Our mower's drive wheel is an ASA moulding, and its shaft is steel with a flat. I need something between the two that carries the torque without chewing up the plastic. The shaft is 12 mm across, and its flat lies 5 mm from the axis. The flat starts at a shoulder. From there to the floor of the wheel's socket there are 20 mm. A screw in the shaft's end clamps a washer on the shaft, and the wheel lies between that washer and your part. The wheel's boss can give you a socket of any form inside a 24 mm circle. The motor peaks at 8 N m, in both directions, many times an hour. The place gets wet and is never greased. It must slide on by hand. Quantity: 40,000 a year.

A flat is a poor driver. At 8 N m one half of it does the work, about 3.3 mm wide and 20 mm long, with a lever of 2.2 mm. That is 3,600 N, or 55 MPa on average and twice that at the edge. ASA would yield, and steel doesn't mind.

For the outside I choose a hexagon, 20 mm across its flats. Six faces share the torque, and the average on the plastic falls to about 4 MPa. That counts on faces that bear along all 20 mm. With 0.6° of draft the socket would be 0.4 mm wider at its mouth than at its floor, and only its deep end would bear, at several times that pressure. So the socket must be moulded straight, 20.05 mm across its flats from mouth to floor. The hexagon's corners are rounded by 1 mm, so they don't cut into the socket, and they stay inside the 24 mm circle.

The section is the same all the way through. So it can be pressed from powder between two punches, with the flat formed by the core rod, and needs no machining. At 40,000 a year that beats milling from bar. Stainless powder stands the wet. The bore has 0.1 mm of play, to slide on by hand.

The part in FreeCAD (millimetres):

```python
"""Wheel hub. Takes the torque from the shaft's flat, and spreads it on the six faces of the wheel's socket.

z runs along the shaft toward its end; the shoulder is at z = 8, and the socket's floor at z = 28.
"""

import math
import FreeCAD as App
import Part
from FreeCAD import Vector

WHEEL_HUB = (20, 8, 28)
SHAFT_D, SHAFT_FLAT, HUB_PLAY = 12, 5, 0.1


def shaft_profile(play, z0, z1):
    """The wheel shaft where it has its flat."""
    shaft = Part.makeCylinder((SHAFT_D + play) / 2, z1 - z0, Vector(0, 0, z0))
    return shaft.cut(Part.makeBox(10, 20, z1 - z0, Vector(SHAFT_FLAT + play / 2, -10, z0)))


across, start, end = WHEEL_HUB
corner = across / 2 / math.cos(math.radians(30))
points = [Vector(corner * math.cos(math.radians(60 * i)), corner * math.sin(math.radians(60 * i)), start) for i in range(6)]
hub = Part.Face(Part.makePolygon(points + points[:1])).extrude(Vector(0, 0, end - start))
hub = hub.makeFillet(1, [e for e in hub.Edges if abs(e.CenterOfMass.z - (start + end) / 2) < 0.01])
hub = hub.cut(shaft_profile(HUB_PLAY, start, end))

result = hub
Part.show(result)
```
